A thread lever whips in and out of a slot in the front of our sewing head, 2,200 times a minute. Keep the operator's fingers off it from the front and from the right. The left must stay open, because the thread is put through the lever's eye from there.

Datum: the slot's centre line, the casing's front face and its flat top. The lever swings in a plane 6.4 mm thick on the centre line. Its tip comes up to 32.4 mm ahead of the front face, and sweeps from 11 to 84 mm below the top. Two M4 threaded holes wait in the top, 2.5 mm left of the centre line, 23 and 35 mm behind the front face. An oil plug's rim begins 8 mm to the right of the centre line. Thread rubs past all day. 200 a year.

One strip of sheet with two folds covers the front and the right and reaches the screws on top. I laser-cut it from 1.52 mm stainless 304, which needs no paint for the thread to wear off. Fresh from the laser, its square edges would fray the thread and scratch the fingers that thread the lever. So I have the flat blank deburred and all its edges rounded to about 0.3 mm before it is folded, while both faces are easy to reach.

The front stands 36 mm ahead of the casing, so its inside clears the tip by about 2 mm. It is 18 mm wide and reaches 90 mm below the casing's top, past the lowest point of the sweep. The side leg folds back to 1 mm from the casing. It passes the lever at 2.8 mm and stays 0.5 mm clear of the oil plug.

The top leg lies on the casing, with two 4.5 mm holes for the M4 screws. Two screws in line keep the guard from swinging into the lever. The free lower corner is rounded to 5 mm. The left and the bottom are open.

The part in build123d (millimetres):

```python
"""Take-up guard.

x runs to the left from the guard's right side, y up from the head's main shaft and z to the rear from the guard's front.
The slot's centre line lies at x = 7.5, the casing's front face at z = 36 and its top at y = 70.
The casing, slot and guard constants count from the needle's line and the main shaft's axis instead: x to the right, y to the rear, z up.
"""

from math import cos, dist, radians, sin
from build123d import *

Y = Vector(0, 1, 0)
Z = Vector(0, 0, 1)
CUT = Mode.SUBTRACT
CLEAR = {3: 3.4, 4: 4.5, 5: 5.5, 6: 6.6, 8: 9, 10: 11, 12: 13.5}
GAUGE_16 = 1.52
PLATE_10 = 9.53
PLATE_13 = 12.7
GUIDE_FACE = 2605
GUIDE_HEIGHT = 28
NEEDLE_Y = 2475
CARRIAGE_Y = GUIDE_FACE - GUIDE_HEIGHT - PLATE_13
CASING_Y = (-45, CARRIAGE_Y - PLATE_10 - NEEDLE_Y)
CASING_Z = (-112, 70)
TAKE_UP_SLOT = (-18, 44)
TAKE_UP_GUARD, TAKE_UP_GUARD_SCREWS = (29, -81), [(19, y) for y in (-22, -10)]  # its right front corner


def drill(d, mouths, way, depth):
    with Locations(*[Plane(mouth, z_dir=way) for mouth in mouths]):
        Cylinder(d / 2, depth, align=(Align.CENTER, Align.CENTER, Align.MIN), mode=CUT)


def patch(x, y, radius=0, mode=Mode.ADD):
    with Locations((sum(x) / 2, sum(y) / 2)):
        if radius:
            RectangleRounded(abs(x[1] - x[0]), abs(y[1] - y[0]), radius, mode=mode)
        else:
            Rectangle(abs(x[1] - x[0]), abs(y[1] - y[0]), mode=mode)


def flange(start, end, gauge, height, radius=None, angle=90, wider=(0, 0), down=False):
    """Folds a flange from the edge start-end of a sheet that lies on z = 0 to the left of that edge; height is over the outside."""
    radius = radius or gauge
    along = (Vector(*end) - Vector(*start)).normalized()
    plane = Plane((*end, gauge / 2), x_dir=along.cross(Z), z_dir=-along)
    way, middle, leg = -1 if down else 1, radius + gauge / 2, height - radius - gauge
    with BuildSketch(plane) as bend:
        with Locations((0, way * middle)):
            Circle(radius + gauge)
            Circle(radius, mode=CUT)
        fan = [(3 * middle * sin(radians(a)), way * middle * (1 - 3 * cos(radians(a)))) for a in (0, angle / 2, angle)]
        Polygon(*[(0, way * middle), *fan][::way], align=None, mode=Mode.INTERSECT)
    extrude(bend.sketch, dist(start, end), dir=-along)
    with BuildSketch(plane.offset(-wider[1])) as straight:
        with Locations(Pos(middle * sin(radians(angle)), way * middle * (1 - cos(radians(angle)))) * Rot(0, 0, way * angle)):
            Rectangle(leg, gauge, align=(Align.MIN, Align.CENTER))
    extrude(straight.sketch, dist(start, end) + sum(wider), dir=-along)


fold, width, low, top = 2 * GAUGE_16, 18, TAKE_UP_SLOT[0] - 2, CASING_Z[1] - GAUGE_16
screws = [(TAKE_UP_GUARD[0] - x, top, y - TAKE_UP_GUARD[1]) for x, y in TAKE_UP_GUARD_SCREWS]
with BuildPart() as guard:  # the blank's edges are all rounded to about 0.3 before folding, which isn't drawn
    with BuildSketch() as strip:
        patch((fold, width), (low, top))
        fillet(strip.vertices().group_by(Axis.Y)[0].sort_by(Axis.X)[-1], 5)
    extrude(amount=GAUGE_16)
    flange((fold, top), (fold, low), GAUGE_16, CASING_Y[0] - TAKE_UP_GUARD[1] - 1)
    flange((width, top), (fold, top), GAUGE_16, screws[1][2] + 7)
    drill(CLEAR[4], screws, Y, 5)

result = guard.part
```
